The column holds a small vertical screw drive and the rail of the carrier that it moves, on a plate that rocks by less than 2°. From the plate's top, the screw's axis (x) and the face where the drive bracket bears on the column (y, backwards), the 42 mm wide drive bracket bears from 52 mm up, with M3 screws at x ±16.5, 57 and 77 mm up; a 7 mm rail, 52 mm long, starts at foot level on a face looking left at x −18.5, centred on y −9; and the plate takes M4 screws at x −11.5, y 5 and x −2.5, y 13. A 5 mm stop pin at x −4.5, 22 mm up, catches the carrier at up to 930 N, two springs hook in behind at x −11.5 and −2.5, 35.5 mm up, and two limit sensors sit at x −21.5, y 9, 13 and 37 mm up. Two 4 mm dowels place the drive bracket at x ±16.5, 67 mm up; the plate takes 3 mm dowels at x −1.5, y 3.5 and x −11.5, y 14.5; a cable clip is held behind by an M4 screw at x −2.5, 74 mm up. Indoors, 30 a year.

Drive, rail and stop pin all act on the same carrier, so I keep their seats in one milled piece of aluminium 6061. The 930 N then runs from screw to pin through this part and goes no further.

The core is a pillar 24 × 18 mm. A hole reamed right through it takes the pin in a press fit. To the right an 8 mm wing reaches out behind the drive bracket, whose right-hand screws it takes; below it a 3 mm web runs down to the foot.

A rib 8 mm thick stands 14.5 mm forward and carries the rail on its left flank. Beside the rail's seat a 1 mm edge sets the rail upright while its M2 screws are tightened.

Two dowels in the foot, set diagonally, keep the column's place on the plate. Sensors and spring pins use the pillar's free faces.

The part in CadQuery (millimetres):

```python
"""Swing column. The places below are measured from a point on the plate's hinge line; COLUMN_AT moves them to the part's own origin, which is the brief's."""

import cadquery as cq

RIGHT = (1, 0, 0)
FORTH = (0, -1, 0)
BACK = (0, 1, 0)
UP = (0, 0, 1)
SIDES = (-1, 1)
PITCH = {2: 0.4, 2.5: 0.45, 3: 0.5, 4: 0.7}
DOWEL_D = 3
DOWEL_HOLE = 6
PULL_DOWEL_D = 4
TIGHT = -0.02
DOWEL_TIGHT = DOWEL_D + TIGHT
DATUM_H = 1
R_LARGE = 5.5
PLATE_LOW = 1
PLATE_T = 9
PLATE_TOP = PLATE_LOW + PLATE_T
SWING_X = -46.5
MOTOR_Z = 107.5
MOTOR_W = 42
SOCKET_X = -12
BRACKET_H = 45.5
UPRIGHT_Y1 = 12
BRACKET_SCREW_X, BRACKET_SCREW_Z, BRACKET_DOWEL_Z = 16.5, (-20.5, -40.5), -30.5
RAIL_W = 7
SWING_FORK_Y = 21
SWING_FORK_Z = (23, 47)
FORK_HOLES = 14.5
COLUMN_X0, COLUMN_X1, COLUMN_REAR, COLUMN_TOP = -68, -44, 30, 90
WEB_X, WEB_T, WING_T, WING_CHAMFER = -33, 3, 8, 4
RIB_X0, RIB_X1, RIB_FRONT, RIB_TOP, RIB_CHAMFER = -65, -57, -2.5, 61.5, 3
COLUMN_SCREWS, COLUMN_DOWELS = ((-58, 17), (-49, 25)), ((-48, 15.5), (-58, 26.5))
SWING_RAIL_Y = 3
SWING_RAIL_HOLES = (21, 36, 51)
PIN_X = -51
PIN_Z = 32
PIN_D = 5
SPRING_SPAN = 50.5
SWING_SPRING_X = (-58, -49)
SWING_SPRING_Z = -5
ANCHOR_IN = 6.5
LEAD_CLIP_D = 3
LEAD_CLIP_Z = 84
CLIP_LEG = 8
COLUMN_AT = (SWING_X, UPRIGHT_Y1, PLATE_TOP)


def plain(mouths, way, d, depth):
    """A pattern of like holes: their mouths, the way they are drilled, and their sizes."""
    return mouths, way, [(d, depth)]


def tapped(mouths, way, m, depth, through=False):
    core_depth = depth if through else round(depth + 1.5 * PITCH[m] + 0.1, 1)
    return mouths, way, [(m - PITCH[m], core_depth), (m, depth)]


def drill(part, holes):
    """Cuts a hole table into the part."""
    for mouths, way, sizes in holes.values():
        for mouth in mouths:
            for d, depth in sizes:
                part = part.cut(cq.Workplane(cq.Plane(origin=mouth, normal=way)).circle(d / 2).extrude(depth))
    return part


def block(x, y, z):
    return cq.Workplane("XY", origin=(x[0], y[0], z[0])).box(x[1] - x[0], y[1] - y[0], z[1] - z[0], centered=False)


COLUMN_HOLES = {
    "bracket screws, left": tapped([(SWING_X - BRACKET_SCREW_X, UPRIGHT_Y1, MOTOR_Z + z) for z in BRACKET_SCREW_Z], BACK, 3, 8),
    "bracket screws, right": tapped([(SWING_X + BRACKET_SCREW_X, UPRIGHT_Y1, MOTOR_Z + z) for z in BRACKET_SCREW_Z], BACK, 3, WING_T, True),
    "bracket dowel, left": plain([(SWING_X - BRACKET_SCREW_X, UPRIGHT_Y1, MOTOR_Z + BRACKET_DOWEL_Z)], BACK, PULL_DOWEL_D + TIGHT, COLUMN_REAR - UPRIGHT_Y1),
    "bracket dowel, right": plain([(SWING_X + BRACKET_SCREW_X, UPRIGHT_Y1, MOTOR_Z + BRACKET_DOWEL_Z)], BACK, PULL_DOWEL_D + TIGHT, WING_T),
    "stop pin": plain([(PIN_X, UPRIGHT_Y1, PIN_Z)], BACK, PIN_D + TIGHT, COLUMN_REAR - UPRIGHT_Y1),
    "anchors": plain([(x, COLUMN_REAR, SWING_SPRING_Z + SPRING_SPAN) for x in SWING_SPRING_X], FORTH, DOWEL_D, ANCHOR_IN),
    "clip screw": tapped([(SWING_X + SOCKET_X + LEAD_CLIP_D / 2 + CLIP_LEG, COLUMN_REAR, LEAD_CLIP_Z)], FORTH, 4, 7),
    "foot screws": tapped([(x, y, PLATE_TOP) for x, y in COLUMN_SCREWS], UP, 4, 9),
    "foot dowels": plain([(x, y, PLATE_TOP) for x, y in COLUMN_DOWELS], UP, DOWEL_TIGHT, DOWEL_HOLE),
    "rail screws": tapped([(RIB_X0, SWING_RAIL_Y, z) for z in SWING_RAIL_HOLES], RIGHT, 2, 4.5),
    "barrier screws": tapped([(COLUMN_X0, SWING_FORK_Y, z + s * FORK_HOLES / 2) for z in SWING_FORK_Z for s in SIDES], RIGHT, 2, 4.5),
}
WING_X, WING_LOW = SWING_X + MOTOR_W / 2, MOTOR_Z - BRACKET_H
RAIL_DATUM_Y = SWING_RAIL_Y + RAIL_W / 2

web = (
    cq.Workplane("XZ", origin=(0, UPRIGHT_Y1, 0))
    .moveTo(COLUMN_X1, PLATE_TOP)
    .lineTo(WEB_X, PLATE_TOP)
    .lineTo(WEB_X, WING_LOW - R_LARGE)
    .tangentArcPoint((WEB_X + R_LARGE, WING_LOW), relative=False)
    .lineTo(WING_X, WING_LOW)
    .lineTo(WING_X, COLUMN_TOP)
    .lineTo(COLUMN_X1, COLUMN_TOP)
    .close()
    .extrude(-WEB_T)
)
wing = (
    cq.Workplane("XZ", origin=(0, UPRIGHT_Y1, 0))
    .moveTo(COLUMN_X1, WING_LOW - R_LARGE - 1)
    .lineTo(COLUMN_X1, WING_LOW - R_LARGE)
    .tangentArcPoint((COLUMN_X1 + R_LARGE, WING_LOW), relative=False)
    .lineTo(WING_X, WING_LOW)
    .lineTo(WING_X, COLUMN_TOP)
    .lineTo(COLUMN_X0, COLUMN_TOP)
    .lineTo(COLUMN_X0, WING_LOW - R_LARGE - 1)
    .close()
    .extrude(-WING_T)
)
rib = (
    cq.Workplane("XY", origin=(0, 0, PLATE_TOP))
    .polyline([
        (RIB_X0, UPRIGHT_Y1),
        (RIB_X0, RIB_FRONT),
        (RIB_X1 - RIB_CHAMFER, RIB_FRONT),
        (RIB_X1, RIB_FRONT + RIB_CHAMFER),
        (RIB_X1, UPRIGHT_Y1),
    ])
    .close()
    .extrude(RIB_TOP - PLATE_TOP)
)

column = (
    block((COLUMN_X0, COLUMN_X1), (UPRIGHT_Y1, COLUMN_REAR), (PLATE_TOP, COLUMN_TOP))
    .union(web)
    .union(wing)
    .edges("|Z").edges(">X").edges(">Y").chamfer(WING_CHAMFER)
    .union(rib)
    .union(block((RIB_X0 - DATUM_H, RIB_X0), (RAIL_DATUM_Y, UPRIGHT_Y1), (PLATE_TOP, RIB_TOP)))  # the rail's reference edge
)
column = drill(column, COLUMN_HOLES)

result = column.translate(tuple(-v for v in COLUMN_AT))
```
